On a toy transmitter each stick passes through a round well in the deck. This part joins the stick's lever to the thumb piece and keeps fingers and crumbs out of the well. All heights are from the stick's pivot.
- Lever: 4 mm round with flats 3 mm apart, from a shoulder at 7.6 mm up to 11.4 mm.
- Well: 18 mm diameter; the deck's underside is at 8.8 mm and its top at 10.3 mm. A raised ring widens it to 19.6 mm at 11.4 mm.
- The stick module below fits inside a 10.5 mm radius wherever this part can sweep.
- The thumb piece, 14.5 mm across, sits at 17.2 mm on a 3 mm peg 3.8 mm long, and is fitted last, from above.
- Travel: 25° each way on two axes. The well must stay closed at full travel of either axis alone.
- Thumb force about 0.7 N against the spring.
- 400,000 a year.

A dome centred on the pivot keeps the same gap to the well at every angle. Its outer radius of 12 mm passes the well's lower edge, 12.6 mm from the pivot, with 0.6 mm to spare. Its wall of 1.1 mm leaves 10.9 mm inside, clear of the module.

The hem is at 3.7 mm. At 25° it rises to 12 × sin 43° = 8.2 mm, still under the deck. With both axes pushed over together the stem meets the raised ring at about 31° of combined tilt, and a crescent about 1.1 mm wide opens; I accept both.

The stem is 5.2 mm thick and has a 3.05 mm hole for the peg and its cement. ABS takes cement well. Below, a 6.2 mm boss carries a socket 0.05 mm tighter than the lever, so it presses on, and the flats stop it turning.

Without the thumb piece there is no undercut: the core forms the socket and the cavity the peg hole, in a plain injection mould.

The model, in CadQuery:

```python
"""Stick skirt."""

import math
import cadquery as cq

SKIRT_R, SKIRT_WALL, SKIRT_HEM = 12, 1.1, 3.7
STEM_D = 5.2
THUMB_Z = 17.2
LEVER_D, LEVER_FLATS, LEVER_SHOULDER, LEVER_L = 4, 3, 7.6, 11.4  # the modules' usual 4 mm lever with flats
SOCKET_BOSS, PEG_D, PEG_L = 6.2, 3, 3.8


def peg(at, d, z0, z1):
    """A round pin of diameter d from z0 to z1."""
    return cq.Workplane("XY", origin=(*at, z0)).circle(d / 2).extrude(z1 - z0)


def lever(z, length, less=0.0):
    """The stick's lever: round with two flats."""
    plane = cq.Workplane("XY", origin=(0, 0, z))
    flats = plane.rect(LEVER_FLATS - less, LEVER_D + 1).extrude(length)
    return plane.circle((LEVER_D - less) / 2).extrude(length).intersect(flats)


def make_stick_skirt():
    """The dome that closes the well, with the stick's stem; about the pivot."""
    inner, stem, boss = SKIRT_R - SKIRT_WALL, STEM_D / 2, SOCKET_BOSS / 2
    at_radius = lambda sphere, r: (r, math.sqrt(sphere**2 - r**2))
    at_hem = lambda sphere: (math.sqrt(sphere**2 - SKIRT_HEM**2), SKIRT_HEM)
    root = at_radius(SKIRT_R, stem + 0.1)
    skirt = (
        cq.Workplane("XZ")
        .moveTo(0, LEVER_SHOULDER)
        .lineTo(boss - 0.45, LEVER_SHOULDER)
        .lineTo(boss - 0.06, LEVER_SHOULDER + 0.6)
        .lineTo(*at_radius(inner, boss))
        .threePointArc(at_radius(inner, inner * 0.7), at_hem(inner))
        .lineTo(*at_hem(SKIRT_R))
        .threePointArc(at_radius(SKIRT_R, SKIRT_R * 0.7), root)
        .lineTo(stem, THUMB_Z)
        .lineTo(0, THUMB_Z)
        .close()
        .revolve(360, (0, 0), (0, 1))
    )
    skirt = skirt.edges(cq.selectors.NearestToPointSelector((0, 0, root[1]))).fillet(1.2)
    skirt = skirt.cut(lever(LEVER_SHOULDER, LEVER_L + 0.2 - LEVER_SHOULDER, 0.05))  # grips the lever
    return skirt.cut(peg((0, 0), PEG_D + 0.05, THUMB_Z - PEG_L - 0.4, THUMB_Z))  # takes the cap's peg and its cement


result = make_stick_skirt()
```
